The mesh head of a microphone is fixed to its drum by this ring, which people screw on by hand and which also holds down the drum's top cover. With the cover's upper face as datum, a plastic neck with an M34 x 2 male thread, 33.5 mm across, rises 7 mm; the cover has a hub from 34 to 36.4 mm across to press on, and round it a white inlay whose inner edge, 36.8 mm across, should be hidden. The head's foot is a flat steel ring to be held for good, its underside 7.1 mm up, with a 34.4 mm hole and an outside that widens from 38.9 to 40.6 mm over 1.5 mm of height; a knock of 50 N on the head acts 29.5 mm up, and 200,000 are needed a year, to look bright blue and metallic.

The wall has to be thin outside a thread that sees a bending moment of 50 x 29.5 = 1,475 N·mm, and the surface must look like metal. Zinc die casting gives both, and at this volume the die pays.

The ring is 8.3 mm high and flares from 37.6 mm at the underside to 42.4 mm. The underside covers the inlay's inner edge and leaves 1.8 mm of metal outside the 34 mm thread. The casting parts at its widest, under the lip.

It is cast with a plain bore that has 0.4 mm of stock, then tumbled, bored and threaded from below, plated and tinted. The thread is 5 mm long, 2.5 turns less the lead-in. It runs out into a 34.4 mm relief, so the tool cuts clear.

On top, a seat about 1.25 mm deep follows the foot's flare with 0.15 mm for glue. Its lip centres the head and hides the joint. The thread is not locked, so the head can work loose and be retightened by hand.

The part in CadQuery (millimetres):

```python
"""Collar. Origin: its underside. As cast, its bore is plain and has stock for the thread."""

from math import asin, cos, radians, sin, tan
import cadquery as cq

WALL = 2
PLAY = 0.2  # running play between mouldings
SEAM = 0.1  # gap at joints that show
PITCH, THREAD_DEPTH, CREST = 2, 1.1, 0.35
HANDLE_L = 107
FOOT_H = 1
DECK_Z = 28.25  # the chassis's ends
TOP_Z, BOTTOM_Z = 30.75, -DECK_Z - WALL
DRUM_Z = FOOT_H + HANDLE_L - BOTTOM_Z
NECK_THREAD = 34
HEAD_Z = DRUM_Z + 60.25
HEAD_R = 24.5
BOND = 0.15
BASKET_Z, BASKET_R, BASKET_FOOT = -4, 36, -22.4
COLLAR_R, COLLAR_TOP_R, COLLAR_H = 18.8, 21.2, 8.3
BEVEL_H, BEVEL_W = 1.3, 0.3  # the collar's lip
COLLAR_BORE, COLLAR_THREAD_L = NECK_THREAD - PITCH, 5


def threaded(r, z0, z1, phase):
    """A threaded rod, whose crest passes the +x side at the height phase."""
    foot, root = CREST / 2 + THREAD_DEPTH * tan(radians(30)), r - THREAD_DEPTH
    rails = [
        cq.Wire.makeHelix(PITCH, PITCH / 4, x, center=cq.Vector(0, 0, z0 + (phase - z0) % PITCH + z)).Edges()[0]
        for x, z in [(root, -foot), (r, -CREST / 2), (r, CREST / 2), (root, foot), (root, PITCH - foot)]
    ]
    quarter = [cq.Face.makeRuledSurface(a, b) for a, b in zip(rails, rails[1:])]
    skin = cq.Shell.makeShell([
        face.moved(cq.Location(cq.Vector(0, 0, k * PITCH / 4), cq.Vector(0, 0, 1), 90 * k))
        for k in range(-12, 4 * int((z1 - z0) / PITCH + 2))
        for face in quarter
    ])
    parts = cq.Solid.makeCylinder(r + 1, z1 - z0, cq.Vector(0, 0, z0)).split(skin).Solids()
    return cq.Workplane(obj=min(parts, key=lambda part: part.BoundingBox().xlen))


def bowl(under, foot, rim, z):
    """The solid inside the basket's meridian, so far under the outside, from its foot to the height rim."""
    radius, centre_x = BASKET_R - under, HEAD_R - BASKET_R
    angle = asin((BASKET_Z - foot) / radius)

    def side(a):
        return centre_x + radius * cos(a), BASKET_Z + radius * sin(a)

    return (
        cq.Workplane("XZ", origin=(0, 0, z))
        .moveTo(0, foot)
        .lineTo(*side(-angle))
        .threePointArc(side(-angle / 2), side(0))
        .lineTo(HEAD_R - under, rim)
        .lineTo(0, rim)
        .close()
        .revolve(360, (0, 0, 0), (0, 1, 0))
    )


cut = True

r, relief = COLLAR_BORE / 2 - 2 * PLAY, NECK_THREAD / 2 + PLAY
collar = (
    cq.Workplane("XZ")
    .moveTo(COLLAR_R, 0)
    .radiusArc((COLLAR_TOP_R, COLLAR_H - BEVEL_H), 25)
    .lineTo(COLLAR_TOP_R - BEVEL_W, COLLAR_H)
    .lineTo(relief + SEAM, COLLAR_H)
    .lineTo(relief, COLLAR_THREAD_L + 0.5)
    .lineTo(r + SEAM, COLLAR_THREAD_L)
    .lineTo(r, 0)
    .close()
    .revolve(360, (0, 0, 0), (0, 1, 0))
    .cut(bowl(-BOND, BASKET_FOOT - SEAM / 2, 0, HEAD_Z - DRUM_Z - TOP_Z))
)
if cut:
    collar = (
        collar
        .cut(cq.Workplane("XY").circle(COLLAR_BORE / 2).extrude(COLLAR_H))
        .cut(cq.Workplane(obj=cq.Solid.makeCone(relief, relief - WALL, WALL)))
        .cut(threaded(NECK_THREAD / 2, -1, COLLAR_H, 0))
    )

result = collar
```
